This shaft joins a mitre gear to a spur gear while a second shaft turns inside it, 17 mm thick with a 20 mm collar just before its bearing at z = 128.

- Datum: the mitre gear's cone point, z = 0.
- Mitre gear: 28 H6 bore, z = 22.5 to 44.
- Two 40 x 62 x 12 bearings at z = 47 to 59 and 96 to 108. Each needs a shoulder on its inner side.
- A 48 mm twin-lip seal runs at z = 74 to 82 and is pushed on over an end.
- Spur gear: 39 H6 bore, z = 108 to 133, pushed on from the far end.
- Inside the far end: a 17 x 30 x 7 bearing at z = 128 with a 22 x 30 x 1 shim before it and spring and circlip behind it, and a 17 x 28 x 7 seal at z = 117.
- Both gears are clocked by 5 x 5 x 16 keys and must not creep.
- Torque 15 N m in a stop; about 2,700 rpm, in oil.
- 3,000 a year.

The inner shaft sets the bore at 18 mm, half a millimetre clear all round. That leaves 5 mm of wall under the mitre gear and only 2 mm below its keyseat. Taking just that 2 mm ring, 15 N m gives about 13 MPa, so the thin wall is safe as long as the keys don't drive. Both gear seats are 0.03 mm oversize for shrunk hubs.

The part is turned from tempered 42CrMo4, and its seal track is induction-hardened to 55 HRC or more, as the lip rubs at 6.8 m/s. Seal track, journals and gear seats are then ground in one holding between centres, so both gears run true to the bearings. The inner bearing seat is ground after them, with the shaft running on its journals.

Between the bearing shoulders the shaft rises over 14° cones from 45 to 48 mm, so the seal's lip climbs onto its hardened track without damage.

The spur gear's seat ends at z = 126 and the shaft drops to 38 mm. The shrunk hub therefore doesn't squeeze the 30 mm bearing seat, which starts at z = 127 with a 4 mm wall. A groove near the end holds the circlip.

The part in OpenSCAD (millimetres):

```openscad
// Hollow bevel shaft.

$fn = 96;

EDGE = 0.5;
SEAL_EDGE = 0.3;
RING_FIT = 0.01;
HUB_GRIP = 0.03;
KEY_B = 5;
KEY_L = 16;
KEY_IN_SHAFT = 3;

// DIN 472
CLIP_THICK = 1.2;
CLIP_SLOT = 1.3;
CLIP_GROOVE = 31.4;

WAVE_HEIGHT = 2;  // wave spring

B6903_OUTER = 30;
B6903_WIDTH = 7;
B6908_BORE = 40;
B6908_WIDTH = 12;
JOURNAL = B6908_BORE + RING_FIT;  // The shaft that grips a turning inner ring, m5.
SEAT = B6903_OUTER + RING_FIT;    // The bore in which an outer ring slides, H6.

// twin-lip seals
OIL_SEAL_BORE = 48;
SLEEVE_SEAL_OUTER = 28;
SLEEVE_SEAL_WIDTH = 7;

SMALL_SHIM_WIDTH = 1;
CONE = 15;  // degrees: the lead-in over which a seal's lip climbs onto its track, before its length is rounded to a whole millimetre (6 here, which makes it 14 degrees)
SMALL_FACE = 22.5;
SMALL_BACK = 44;
NOSE_BEARING = 47;
END_BEARING = 96;
SHOULDER_D = 45;
SLEEVE_NOSE_D = 28;
SLEEVE_HUB_D = 39;
SLEEVE_TAIL_D = 38;
SLEEVE_BORE = 18;
SLEEVE_END = 140;
SIDE_BEARING = 128;

// Length of a seal's lead-in.
function cone_l(small, large) = round((large - small) / 2 / tan(CONE));

SMALL_KEY = (SMALL_FACE + SMALL_BACK) / 2;
TURN_GEAR_X = END_BEARING + B6908_WIDTH;
NOSE_SHOULDER = NOSE_BEARING + B6908_WIDTH;
SIDE_SPRING = SIDE_BEARING + B6903_WIDTH;
SIDE_CLIP = SIDE_SPRING + WAVE_HEIGHT;
SLEEVE_STEP = SIDE_BEARING - SMALL_SHIM_WIDTH;
SLEEVE_SEAL_X = SIDE_BEARING - SLEEVE_SEAL_WIDTH - 4;
SLEEVE_KEYS = [
    [SLEEVE_NOSE_D, SMALL_KEY],
    [SLEEVE_HUB_D, (TURN_GEAR_X + SLEEVE_STEP) / 2 - EDGE]
];

module half_section() {
    nose_r = (SLEEVE_NOSE_D + HUB_GRIP) / 2;
    journal_r = JOURNAL / 2;
    shoulder_r = SHOULDER_D / 2;
    track_r = OIL_SEAL_BORE / 2;
    hub_r = (SLEEVE_HUB_D + HUB_GRIP) / 2;
    tail_r = SLEEVE_TAIL_D / 2;
    bore_r = SLEEVE_BORE / 2;
    seal_r = SLEEVE_SEAL_OUTER / 2;
    seat_r = SEAT / 2;
    lead = cone_l(SHOULDER_D, OIL_SEAL_BORE);

    difference() {
        polygon([
            // outer contour, upwards
            [nose_r - EDGE, SMALL_FACE],
            [nose_r, SMALL_FACE + EDGE],
            [nose_r, SMALL_BACK],
            [journal_r - EDGE, SMALL_BACK],
            [journal_r, SMALL_BACK + EDGE],
            [journal_r, NOSE_SHOULDER],
            [shoulder_r, NOSE_SHOULDER],
            [track_r, NOSE_SHOULDER + lead],
            [track_r, END_BEARING - lead],
            [shoulder_r, END_BEARING],
            [journal_r, END_BEARING],
            [journal_r, TURN_GEAR_X - 2],
            [hub_r, TURN_GEAR_X],
            [hub_r, SLEEVE_STEP - 1],
            [tail_r, SLEEVE_STEP + 1],
            [tail_r, SLEEVE_END - EDGE],
            [tail_r - EDGE, SLEEVE_END],
            // bore, downwards
            [seat_r + EDGE, SLEEVE_END],
            [seat_r, SLEEVE_END - EDGE],
            [seat_r, SLEEVE_STEP],
            [seal_r + SEAL_EDGE, SLEEVE_STEP],
            [seal_r, SLEEVE_STEP - SEAL_EDGE],
            [seal_r, SLEEVE_SEAL_X],
            [bore_r + EDGE, SLEEVE_SEAL_X],
            [bore_r, SLEEVE_SEAL_X - EDGE],
            [bore_r, SMALL_FACE + EDGE],
            [bore_r + EDGE, SMALL_FACE]
        ]);
        // circlip groove
        translate([0, SIDE_CLIP + CLIP_THICK - CLIP_SLOT])
            square([CLIP_GROOVE / 2, CLIP_SLOT]);
    }
}

module keyseat(length = KEY_L) {
    linear_extrude(2 * KEY_B)
        hull()
            for (way = [-1, 1])
                translate([way * (length - KEY_B) / 2, 0])
                    circle(d = KEY_B);
}

difference() {
    rotate_extrude()
        half_section();
    for (key = SLEEVE_KEYS)
        translate([key[0] / 2 - KEY_IN_SHAFT, 0, key[1]])
            rotate([0, 90, 0])
                keyseat();
}
```
